- Lifted by a parent behind a high chair's backrest to free its angle lock.
- Datum: midway between two guide bosses on the shell's back face.
- Bosses: 8.4 mm, 30 each side, 15.9 high; 3.5 mm screws with 12 mm washers close them.
- Pull rod: 4 mm wire with an eye of 8 mm inside diameter, centred 28 below the datum and 5 behind the shell. The wire runs down, 6 to the right of the eye's centre as seen from the chair's front.
- Spring: 11 mm outside, 32 long at rest, axis 6.5 behind the shell. Its upper end bears on a shell rib 16 above the datum; it pushes the handle down with 10 to 18 N.
- Stroke: 9 up to a firm stop. Downward, leave 1.3 spare so that the lock seats first.
- Hand force up to 40 N.
- 40,000 a year.

The handle is a shallow PP tray, 100 × 70 mm and 15.5 mm deep, with its open side against the shell. That hides the rod's eye and the spring from fingers, and its width suits an adult hand.

Two upright slots run on the shell's bosses and guide it. Their lower ends meet the bosses after 9 mm, so a hard pull ends there and not in the lock. Their upper ends leave 1.3 mm, so the spring can press the lock fully home.

The slots are 8.4 mm wide, and the brief's 12 mm washers would leave 7.2 mm of their length open below at rest and 8.5 mm open above when the handle is lifted. A small fingertip would fit in and be pinched as the slot closes. The shell's designer is therefore asked to close the bosses with 20 mm washers. Their edges reach 4 mm further, which leaves 3.2 mm open at rest and 4.5 mm when lifted, too little for a fingertip. The handle's outer face is flat wherever they slide. The brief still has the 12 mm washers, and with those the slots are not safe for a child's fingers: the washers must change before the handle is made.

Inside, a post 7.6 mm across takes the rod's eye, and a rib under the eye backs it. A notch in the lower wall lets the wire out. Above the post, a walled bay 12.2 mm wide keeps the 11 mm spring straight.

The floor is 2.5 mm thick. The outer walls thin from 2.5 mm at the rim to 2.1 mm at the floor's rounded edge, the bay's walls are about 2 mm, and the sides have 2° of draft. Every feature faces the shell or runs straight through, so the mould needs no slides.

CAD program (OpenSCAD, mm):

```openscad
/*
Recline handle.

X points right as seen from the chair's front, Y up and Z toward the shell.
The origin is the middle of the rim's lower edge: 42 below the brief's datum and 0.2 behind the shell.
*/

$fn = 96;

DRAFT = 0.6;
WALL = 3;
RIB = 2;
LARGE_BOSS = 8.4;
PAN = 14;
BAR_LIFT = 9;
BAR_SPARE = 1.3;
HANDLE_SIZE = [100, 70];
HANDLE_DEEP = 15.5;
HANDLE_SCREW = [30, 42];
HANDLE_EYE = 14;
HANDLE_SEAT = 26;
HANDLE_CORNER = 16;
HANDLE_DRAFT = 2;
HANDLE_FILLET = 3;
HANDLE_RIM = 2.5;
WIRE_D = 4;
EYE_R = 6;
SLOPE = tan(DRAFT);
eps = 0.01;

width = HANDLE_SIZE[0];
height = HANDLE_SIZE[1];
floor_z = 2.5 - HANDLE_DEEP;
spread = -floor_z * SLOPE;  // what a drafted side moves between the rim and the floor

eye_r = EYE_R - WIRE_D / 2 - 0.2;

// The handle's rounded outline: the hull of a round child at each corner.
module outline() {
    hull()
        for (x = [-1, 1], y = [-1, 1])
            translate([x * (width / 2 - HANDLE_CORNER), height / 2 + y * (height / 2 - HANDLE_CORNER), 0])
                children();
}

// A drafted block on a rectangle at z: it narrows away from the rectangle.
module block(x0, x1, y0, y1, z, amount) {
    inset = abs(amount) * SLOPE;
    translate([(x0 + x1) / 2, (y0 + y1) / 2, z])
        mirror([0, 0, amount < 0 ? 1 : 0])
            linear_extrude(height = abs(amount), scale = [1 - 2 * inset / (x1 - x0), 1 - 2 * inset / (y1 - y0)])
                square([x1 - x0, y1 - y0], center = true);
}

// Half the section of a corner, with its drafted side and filleted lower edge.
module corner_profile() {
    steps = 24;
    arc_z = HANDLE_FILLET - HANDLE_DEEP;
    arc_x = HANDLE_CORNER + arc_z * tan(HANDLE_DRAFT) - HANDLE_FILLET / cos(HANDLE_DRAFT);
    polygon(concat(
        [[0, -HANDLE_DEEP], [0, 0], [HANDLE_CORNER, 0]],
        [for (i = [0:steps])
            let (a = -HANDLE_DRAFT - (90 - HANDLE_DRAFT) * i / steps)
            [arc_x + HANDLE_FILLET * cos(a), arc_z + HANDLE_FILLET * sin(a)]]
    ));
}

module body() {
    outline() rotate_extrude() corner_profile();
}

module post() {
    translate([0, HANDLE_EYE, floor_z - eps])
        cylinder(h = -floor_z + 3 * eps, r1 = eye_r + spread, r2 = eye_r);
}

// the spring's box
module spring_box() {
    block(-8 - spread, 8 + spread, HANDLE_SEAT - 2.2 - spread, height + spread,
          floor_z - eps, -floor_z + 3 * eps);
}

module cavity() {
    difference() {
        union() {
            outline()
                translate([0, 0, floor_z])
                    cylinder(h = -floor_z + eps,
                             r1 = HANDLE_CORNER - HANDLE_RIM - spread,
                             r2 = HANDLE_CORNER - HANDLE_RIM);
            block(EYE_R - WIRE_D / 2 - 0.7, EYE_R + WIRE_D / 2 + 0.7, -1, 5, eps, floor_z - eps);
        }
        post();
        spring_box();
    }
    block(-6.1, 6.1, HANDLE_SEAT - 0.1, height - HANDLE_RIM, eps, floor_z - eps);
}

// a rib under the eye backs its post
rib_x = (RIB + 0.5) / 2;
rib_y = HANDLE_EYE - 1.5;

module rib() {
    block(-rib_x, rib_x, HANDLE_EYE - rib_y, HANDLE_EYE + rib_y,
          floor_z - eps, EYE_R - PAN - WIRE_D / 2 + WALL - 0.1 - floor_z + eps);
}

// the slots' lower ends stop the hand's pull; the upper ends leave the lock room to seat first
// the floor stays flat round them for the 20 mm washers that keep fingertips out
module slots() {
    for (x = [-HANDLE_SCREW[0], HANDLE_SCREW[0]])
        translate([x, HANDLE_SCREW[1] + (BAR_SPARE - BAR_LIFT) / 2, -HANDLE_DEEP - eps])
            hull()
                for (y = [-1, 1])
                    translate([0, y * (BAR_LIFT + BAR_SPARE) / 2, 0])
                        cylinder(h = 2.5 + 2 * eps, d = LARGE_BOSS);
}

module pin() {
    translate([0, HANDLE_EYE, floor_z])
        cylinder(h = -floor_z + eps, r1 = 1.5 - spread, r2 = 1.5);
}

difference() {
    union() {
        difference() {
            body();
            cavity();
        }
        rib();
    }
    slots();
    pin();
}
```
